Behind the shelves of a serving robot stands a short steel post, and it needs a wipeable face toward the food. Heights are from the floor, depths from the post's front. The shelves' edges come within 10 mm of the post. Steel shelf supports, 3 mm thick, lie flat on it and send out tongues 20 mm wide and 3 thick, 50 mm either side of the middle, with their tops at 472 and 695 mm. The face begins above a liner at 400 mm, where it is 252 mm wide. It narrows to 168 mm at 672 and closes in an arch at 725, to match the rear covers. Six 3.5 mm screws pass through face and post into those covers, 45 mm either side at 430, 520 and 658 mm. Soup will run down it and mustn't enter the tongues' openings. We need 2,000 a year.

Only 10 mm separate the shelves from the post, and the supports take 3 of them. I set the face 7 mm in front of the post with a 3 mm wall, so the supports have 1 mm to spare. It is a shallow dish in dark ABS, moulded in one straight pull.

The six screws sit in round pockets, 14 mm wide and 4.5 deep. Their 2.5 mm floors bear directly on the steel, so tightening doesn't bend the face, and the pockets leave room for soft caps over the heads.

Each tongue passes through a slot about 21.5 x 5 mm. Some 6 mm above each pair of slots a rib, 128 mm long and 2 mm proud, reaches past both and makes what runs down drip in front of them. But it drips onto the tongues, 2 mm from the gaps of 0.7 to 1.3 mm round them, and if these stayed open it could creep in along the steel. So all four gaps are closed all round with neutral-cure silicone sealant, after the six screws have drawn face and covers tight and before the shelves go on. The sealant stands at most 2 mm proud of the face, which leaves 1 mm to the shelves' edges, and it has to be cut before the face can come off.

The model, in build123d:

```python
"""Post face, where it stands: z is the height from the floor, and y runs rearward, with the post's front at y = 224."""

import functools
import math
from build123d import *

WALL, THIN_WALL, SEAM = 3, 2.5, 0.6
DRAFT = math.tan(math.radians(1.5))
BOSS_DRAFT = math.tan(math.radians(0.8))
Y = Vector(0, 1, 0)
SIDES = FRONT, REAR = -1, 1
SEAM_Y = {FRONT: -221, REAR: 225}  # where the covers meet the dark faces
FACE_Y = {FRONT: -205, REAR: 217}  # the dark faces toward the shelves
WELL_TOP = 400
PAD_T = 1.5
UPRIGHT_X = 50
POCKET_D = 14
POCKET_DEPTH = 4.5
FRAME_Y = {end: FACE_Y[end] + end * (POCKET_DEPTH + THIN_WALL) for end in SIDES}
POST_SCREW_X = 45
REAR_SCREW_Z = (430, 520, 658)
SHELF_TOPS = (484, 707, 950)
SHELF_FLOOR = -PAD_T - THIN_WALL
BAR = (20, 8)
LEDGE_T = 3
DRIP_RIB = (128, 2, -4)
UNDER_Z = SHELF_FLOOR - BAR[1]
CUT, KEEP = Mode.SUBTRACT, Mode.INTERSECT


def steps(first, last, count):
    return [first + (last - first) * k / count for k in range(count + 1)]


def bow(half, mid, tip, fullness, lean=0.0, count=24):
    """Half an oval from (half, mid) over (0, tip) to (-half, mid). Fullness 2 is an ellipse, 8 nearly square; its sides lean in."""
    points = []
    for turn in steps(0, math.pi, count):
        c, s = math.cos(turn), abs(math.sin(turn))
        r = (abs(c) ** fullness + s ** fullness) ** (-1 / fullness)
        points.append(((half - lean * abs(tip - mid) * s * r) * c * r, mid + (tip - mid) * s * r))
    return points


def ring(*runs, z=0.0, even=True):
    """A closed wire: each run of points is a curve (two points: a line, one: a corner), and lines join the runs."""
    runs, edges = [[Vector(p) if len(p) == 3 else Vector(*p, z) for p in run] for run in runs], []
    for run, following in zip(runs, runs[1:] + runs[:1]):
        if len(run) > 2:
            edges.append(Edge.make_spline(run, parameters=list(range(len(run))) if even else None))
        elif len(run) == 2:
            edges.append(Edge.make_line(*run))
        if (run[-1] - following[0]).length > 1e-4:
            edges.append(Edge.make_line(run[-1], following[0]))
    return Wire(edges)


def pillow(outline, base, depth, run, fullness=2.0, start=0.0):
    """A body that rises from outline(inset, z) at base by depth, and rounds over until it is run further in."""
    rings = []
    for turn in steps(0, math.radians(84), 16):
        r = (math.cos(turn) ** fullness + math.sin(turn) ** fullness) ** (-1 / fullness)
        rings.append((r * math.cos(turn), r * math.sin(turn)))
    lean, top = DRAFT * abs(depth), rings[-1][1]
    return Solid.make_loft([outline(start + (run - lean) * (1 - u) + lean * v / top, base + depth * v / top) for u, v in rings])


def ruled(*wires):
    return Solid.make_loft(wires, ruled=True)


def upright_ring(y, *runs):
    """A front view (x, z), standing at y."""
    return Plane.XZ.offset(-y) * ring(*runs, even=False)


def slab(x=(-300, 300), y=(-350, 350), z=(0, 1300)):
    (x0, x1), (y0, y1), (z0, z1) = sorted(x), sorted(y), sorted(z)
    return Solid.make_box(x1 - x0, y1 - y0, z1 - z0, Plane((x0, y0, z0)))


def rod(at, way, d, length, taper=0.0):
    """A round body from at along way; with taper it widens on its way."""
    plane = Plane(Vector(at), z_dir=way)
    return Solid.make_cone(d / 2, d / 2 + taper * length, length, plane) if taper else Solid.make_cylinder(d / 2, length, plane)


def boss(at, way, d, length):
    return rod(at, way, d, length, BOSS_DRAFT)


def rounded_box(size, radius, z, at=(0, 0)):
    face = Face.make_rect(*size)
    return face.fillet_2d(radius, face.vertices()).outer_wire().moved(Pos(*at, z))


def hole_body(hole):
    r, depth = hole.get("ream", hole["d"]) / 2, hole["depth"]
    side = [(r, -1), (r, depth - 0.6 * r), (0, depth)]
    if "tap" in hole:
        side[:1] = [(hole["tap"] / 2, -1), (hole["tap"] / 2, hole["tap_depth"]), (r, hole["tap_depth"])]
    if "countersink" in hole:
        side[:1] = [(hole["countersink"] / 2, -1), (hole["countersink"] / 2, 0), (r, hole["countersink"] / 2 - r)]
    half = Face(Wire.make_polygon([(x, 0, z) for x, z in [(0, -1), *side]]))
    return Plane(hole["at"], z_dir=hole["along"]).location * Solid.revolve(half, 360, Axis.Z)


def drill(holes):
    if holes:
        add([hole_body(hole) for hole in holes], mode=CUT)


def screw_pocket(x, end, z, screw):
    """A capped pocket in a dark face: what the cavity forms, and the pierced cup behind it that bears on the frame."""
    seat = Vector(x, FRAME_Y[end] - end * THIN_WALL, z)
    return boss(seat, -Y * end, POCKET_D, 12), boss((x, FRAME_Y[end], z), -Y * end, POCKET_D + 4.4, 6) - rod(seat - Y * end, Y * end, screw, 8)


def on_face(end, x, z, low, high, height):
    """A body on a dark face: from the size low at its back to the size high, so far in front of the face."""
    sections = (rounded_box(size, min(size) / 4, level) for size, level in ((low, -WALL - 1), (high, height)))
    return Pos(x, FACE_Y[end], z) * Rot(90 * end, 0, 0) * ruled(*sections)


def ledge_slots(end):
    """Where the tongues pass that carry the lower shelves; the gaps round them are sealed with silicone at assembly."""
    return [on_face(end, s * UPRIGHT_X, z - LEDGE_T / 2 - 0.3, (BAR[0] + 1.4, LEDGE_T + 1.8), (BAR[0] + 1.6, LEDGE_T + 2), 1) for z in LEDGE_TOPS for s in SIDES]


def drip_ribs(end):
    """They make what runs down the face drip in front of the slots."""
    length, height, z = DRIP_RIB
    return [on_face(end, 0, top + z, (length, 1.8), (length - 0.3, 1.5), height) & slab(y=(FACE_Y[end] + end, 0)) for top in SHELF_TOPS[:2]]


LEDGE_TOPS = [top + UNDER_Z for top in SHELF_TOPS[:2]]
POST_POCKETS = [(s * POST_SCREW_X, REAR, z, 4) for z in REAR_SCREW_Z for s in SIDES]


def post_ring(inset, y):
    """The outline of the face, seen from the front."""
    (low, wide), (shoulder, half), top = (380, 129), (672, 84), 725
    return upright_ring(y, bow(half - inset, shoulder, top - inset, 2.8, (wide - half) / (shoulder - low)), [(inset - wide, low + inset), (wide - inset, low + inset)])


@functools.cache
def post_face_skin():
    with BuildPart() as skin:
        add(pillow(post_ring, SEAM_Y[REAR] - SEAM / 2, FACE_Y[REAR] - SEAM_Y[REAR] + SEAM / 2, 8))
        add(slab(z=(WELL_TOP + SEAM / 2, 800)), mode=KEEP)
        add(drip_ribs(REAR))
        add([*ledge_slots(REAR), *(screw_pocket(*p)[0] for p in POST_POCKETS)], mode=CUT)
    return skin.part


@functools.cache
def post_face_room():
    with BuildPart() as room:
        add(pillow(post_ring, SEAM_Y[REAR] + 0.5, FACE_Y[REAR] + WALL - SEAM_Y[REAR] - 0.5, 5.5, start=WALL))
        add([screw_pocket(*p)[1] for p in POST_POCKETS], mode=CUT)
    return room.part


skin = post_face_skin()
room = post_face_room()
holes = ()

with BuildPart() as moulding:
    add(skin)
    add(room, mode=CUT)
    drill(holes)

result = moulding.part
```
